A top closure for the fan box on each side of a patrol robot.

- Datum: the box's open back plane, its centre line, and the top of its side walls.
- The box is folded from 2 mm aluminium and is 172 mm wide inside. Its front wall's inner face is 113 mm from the back plane. The two front corners are cut at 45 degrees, about 25 mm each way, with inside bends of 2 mm radius. The front and its cut corners rise 68 mm above the datum. At the back the side walls turn outward into flanges that reach 26 mm out and end the box at the back plane; toward the lid these bends have a radius of 4 mm.
- The back plane presses on a foam frame against the robot's wall. Along the top, the foam runs from 4 to 21 mm below the datum, and the box has no back wall of its own there.
- Load: only the foam's pressure.
- Wheel spray reaches it; the joint must be tight to IP54.
- 120 a year, two per robot.

Two jobs meet here: closing the top, and giving the foam a face along the back. One folded piece does both. The flat part fills the box's plan, and a lip 21 mm deep turns down along the back edge, ending level with the foam's inner edge.

It is 2 mm 5052, like the box walls, so the weld joins equal thicknesses. It is laser cut with a single bend.

The plan fits between the walls rather than lying on top, so the walls locate it for welding. At the two front cut corners the outline is nipped by 1 to 2 mm, because a sharp corner would ride on the inside radius of the box's bends. There are no holes, so only the joint can let water in. It is welded without a break along the front, the sides and the lip's ends. At each end of the lip the box's wall rounds away into its flange, which leaves a groove 4 mm wide at the back plane, right across the foam's face. The foam can't fill it, and water would run down it into the box, so both grooves must be filled with weld and ground flat before painting.

The part in CadQuery (millimetres):

```python
"""Side box lid, drawn upside down: z = 0 is its top face, level with the top of the side walls, and the lip points to +z. The box's back plane is y = -63."""

import math
import cadquery as cq

FOAM_GAP = 2
TUB_Y = 245
BOX_T = 2
BOX_X = 88
BOX_Y = 362
BOX_CUT = 26
BOX_BACK, BOX_LIP = TUB_Y + FOAM_GAP, 21
FAN_Y = 310

x, knee, back, front = BOX_X - BOX_T, BOX_Y - BOX_CUT - FAN_Y - BOX_T * math.tan(math.radians(22.5)), BOX_BACK - FAN_Y, BOX_Y - BOX_T - FAN_Y
nose = x - (front - knee)
half = [(x, back), (x, knee - 1), (x - 1, knee + 1), (nose + 1, front - 1), (nose - 1, front)]
plan = half + [(-a, b) for a, b in half[::-1]]

lip = cq.Workplane("XY", origin=(0, back, 0)).box(2 * x, BOX_T, BOX_LIP, centered=(True, False, False))

result = (
    cq.Workplane("XY")
    .polyline(plan)
    .close()
    .extrude(BOX_T)
    .union(lip)
    # the bend: inner radius BOX_T, outer radius 2 * BOX_T
    .edges(cq.selectors.NearestToPointSelector((0, back, 0)))
    .fillet(2 * BOX_T)
    .edges(cq.selectors.NearestToPointSelector((0, back + BOX_T, BOX_T)))
    .fillet(BOX_T)
)
```
